- Keeps knocks off the lever of the mains switch on a portable vacuum pump, yet lets a finger throw it.
- Datum: the flat top of the terminal box's lid, at the lever's centre. The top is about 75 mm square, with a 12 mm recess in two opposite corners.
- The lever is 10 mm wide across the pump and rocks 15° to front and rear about a pivot 7 mm below the datum. It stands up to 13 mm above the lid, through an opening of about 13 × 17 mm.
- The switch's two M3 threads lie under the lid, in its plastic body, 18 mm to front and rear of the lever.
- The pump weighs 8 kg. If it is laid over, one side of the guard may take its whole weight, 78 N, sideways.
- The lid, of cast aluminium 4 mm thick, is earthed but painted, and exposed metal must be earthed.
- Damp rooms, 10 to 40 °C. 1,000 pumps a year, one guard each.

The lever rocks to front and rear, so the guard shields its two sides and stays open at the ends for a finger.

It is a U of 2 mm DC01 sheet, laser cut, folded twice and zinc plated, which needs no press tool at 1,000 a year. The ears are 50 mm long and rise 20 mm above the lid, at least 7 mm over the lever. They stand 22 mm apart inside, 6 mm clear of the lever on each side. Their upper corners are rounded to 12 mm, so they do not catch a hand.

With the pump's weight on one ear's tip, the base is weakest across its slot and screw holes, where 27 mm of width is left: 78 N × 19 mm / 18 mm³ = 82 MPa, which mild steel bears.

The base has a 12 × 16 mm slot, 1 mm wider than the lever on each side. Two 3.4 mm holes, 36 mm apart, use the switch's own threads, so one pair of screws holds guard and switch.

Those two screws give the guard no sure earth: it lies on the lid's paint, and they end in the switch's plastic. So a third 3.4 mm hole, 13 mm to the rear of the lever's centre and 4 mm to the right, seen from the front, takes an M3 × 6 earth screw with a serrated washer under its head. On this hole's line 31 mm of the base's width is left, so it is not the weakest.

The lid's designer is asked for an M3 thread to match, right through the 4 mm wall and cut after painting. Under a 0.4 mm washer and the 2 mm base, the screw reaches 3.6 mm into it and stays clear of the switch below. The earth bond must be measured.

The model, in OpenSCAD:

```openscad
// Switch guard.

$fn = 96;

eps = 0.01;

CLEAR_3 = 3.4;
GUARD_W = 26;
GUARD_L = 50;
GUARD_H = 20;
GUARD_T = 2;
GUARD_R = 12;
SWITCH_SLOT = [12, 16];
SWITCH_PITCH = 36;
EARTH_SCREW = [4, 13];  // to the right and rear, into an M3 thread in the lid

SWITCH_SCREWS = [for (side = [-1, 1]) [0, side * SWITCH_PITCH / 2]];

// Points of a quarter circle that starts at angle a; turn is 1 or -1.
function quarter(centre, r, a, turn = 1) =
    let (n = $fn / 4)
    [for (i = [0 : n]) centre + r * [cos(a + turn * 90 * i / n), sin(a + turn * 90 * i / n)]];

// Cylinders that go down from z, to be cut away.
module holes(places, d, z, depth) {
    for (p = places)
        translate([p[0], p[1], z - depth - eps])
            cylinder(d = d, h = depth + 2 * eps);
}

// Bent sheet, open at the top, from its outside width and its inside radius.
module folded(width, height, thickness, radius, length) {
    x = width / 2;
    bend = radius + thickness;
    left = [bend - x, bend];
    right = [x - bend, bend];
    rotate([90, 0, 0])
        linear_extrude(length, center = true)
            polygon(concat(
                [[-x, height]],
                quarter(left, bend, 180),
                quarter(right, bend, 270),
                [[x, height], [x - thickness, height]],
                quarter(right, radius, 360, -1),
                quarter(left, radius, 270, -1),
                [[thickness - x, height]]
            ));
}

// Outline of the side walls, with rounded upper corners.
module side_outline() {
    y = GUARD_L / 2;
    rotate([90, 0, 90])
        linear_extrude(GUARD_W + 2, center = true)
            polygon(concat(
                [[-y, -1], [y, -1]],
                quarter([y - GUARD_R, GUARD_H - GUARD_R], GUARD_R, 0),
                quarter([GUARD_R - y, GUARD_H - GUARD_R], GUARD_R, 90)
            ));
}

module rectangle_rounded(size, r) {
    x = size[0] / 2 - r;
    y = size[1] / 2 - r;
    polygon(concat(
        quarter([x, y], r, 0),
        quarter([-x, y], r, 90),
        quarter([-x, -y], r, 180),
        quarter([x, -y], r, 270)
    ));
}

module guard() {
    difference() {
        intersection() {
            folded(GUARD_W, GUARD_H + 1, GUARD_T, GUARD_T, GUARD_L + 2);
            side_outline();
        }
        translate([0, 0, -eps])
            linear_extrude(GUARD_T + 2 * eps)
                rectangle_rounded(SWITCH_SLOT, 1);
        holes(SWITCH_SCREWS, CLEAR_3, GUARD_T, GUARD_T);
        holes([EARTH_SCREW], CLEAR_3, GUARD_T, GUARD_T);
    }
}

guard();
```
